In a toy's drive, this gear takes motion from an acetal worm and passes it to an acetal wheel. It turns free on a fixed 1.5 mm steel pin. Positions are along the pin, from the toy's middle.

Input: a one-start right-hand worm, pitch diameter 4 mm and lead 1.57 mm, thread 0.66 mm thick. Its axis crosses the pin at right angles at 6 mm, 7.5 mm away. This gear turns once for 22 turns of the worm.

Output: a 20-tooth wheel, module 0.5, 20 degree involute, 8 mm away, with teeth from 7.9 mm outward. It turns 0.6 times as fast as this gear.

Frame faces: 4.25 and 11.9 mm.

Duty: about 184 rpm in silicone grease; up to 5.3 mN·m when the wheel stalls. The parts that come before and after aren't meant to be serviced.

Volume: 400,000 a year.

Both neighbours are acetal, and acetal wears when it rubs on itself, so I mould this gear in nylon.

The worm side gets 22 teeth of module 0.5, from 5 to 7 mm, centred under the worm. I leave them straight. Teeth slanted to the worm's 7 degrees would have to be unscrewed from the tool, and the worm's thin thread leaves the room to run aslant between straight ones. It also leaves something for the nylon to swell.

The output side is a 12-tooth pinion, which gives 0.6 with the 20-tooth wheel and fits the 8 mm centres. It runs to 11.7 mm, so 3.8 mm of it meshes. At stall its teeth carry 5.3 / 3 = 1.8 N.

A short hub brings the inner end to 4.45 mm. With 0.2 mm of play at each end, the frame keeps the gear in place without washers. The bore is 1.64 mm, chamfered at both ends for the pin.

The model, in CadQuery:

```python
"""Compound gear. Along z, which is measured from the robot's middle"""

import math
import cadquery as cq

LEAD_IN = 0.3  # chamfer at both ends of the bore
MODULE = 0.5
PINION_TEETH = 12
WORM_WHEEL_TEETH = 22
BACKLASH = 0.14
LEAD = math.pi * MODULE
PIN = 1.5
GEAR_BORE = PIN + 0.14
MOTOR_X = 6
HUB_X = 4.45
WORM_WHEEL_WIDE = 2
PINION_END = 11.7


def up(z):
    return cq.Workplane("XY", origin=(0, 0, z))


def polar(r, degrees):
    return r * math.cos(math.radians(degrees)), r * math.sin(math.radians(degrees))


def gear_outline(plane, teeth):
    """Involute teeth of 20 degrees, one of them on the x axis."""
    pitch = MODULE * teeth / 2
    base, tip, root = pitch * math.cos(math.radians(20)), pitch + 0.95 * MODULE, pitch - 1.25 * MODULE

    def half(r):
        pressure = math.acos(min(base / r, 1))
        return math.degrees((LEAD - BACKLASH) / 4 / pitch + math.tan(math.radians(20)) - math.radians(20) - math.tan(pressure) + pressure)

    outline = plane.moveTo(*polar(root, -half(base)))
    for k in range(teeth):
        at, radii = 360 * k / teeth, (base, (base + tip) / 2, tip)
        rising, falling = ([polar(r, at + s * half(r)) for r in radii] for s in (-1, 1))
        outline = (
            outline.lineTo(*rising[0])
            .threePointArc(rising[1], rising[2])
            .lineTo(*falling[2])
            .threePointArc(falling[1], falling[0])
            .lineTo(*polar(root, at + half(base)))
            .lineTo(*polar(root, 360 * (k + 1) / teeth - half(base)))
        )
    return outline.close()


face = MOTOR_X - WORM_WHEEL_WIDE / 2
wheel = gear_outline(up(face), WORM_WHEEL_TEETH).extrude(WORM_WHEEL_WIDE)
pinion = gear_outline(up(face + WORM_WHEEL_WIDE), PINION_TEETH).extrude(PINION_END - face - WORM_WHEEL_WIDE)
hub = up(HUB_X).circle(1.7).extrude(face - HUB_X)
bore = up(0).circle(GEAR_BORE / 2).extrude(PINION_END)

result = (
    wheel.union(pinion)
    .union(hub)
    .cut(bore)
    .edges("%CIRCLE")
    .filter(lambda e: abs(e.radius() - GEAR_BORE / 2) < 0.001)
    .chamfer(LEAD_IN)
)
```
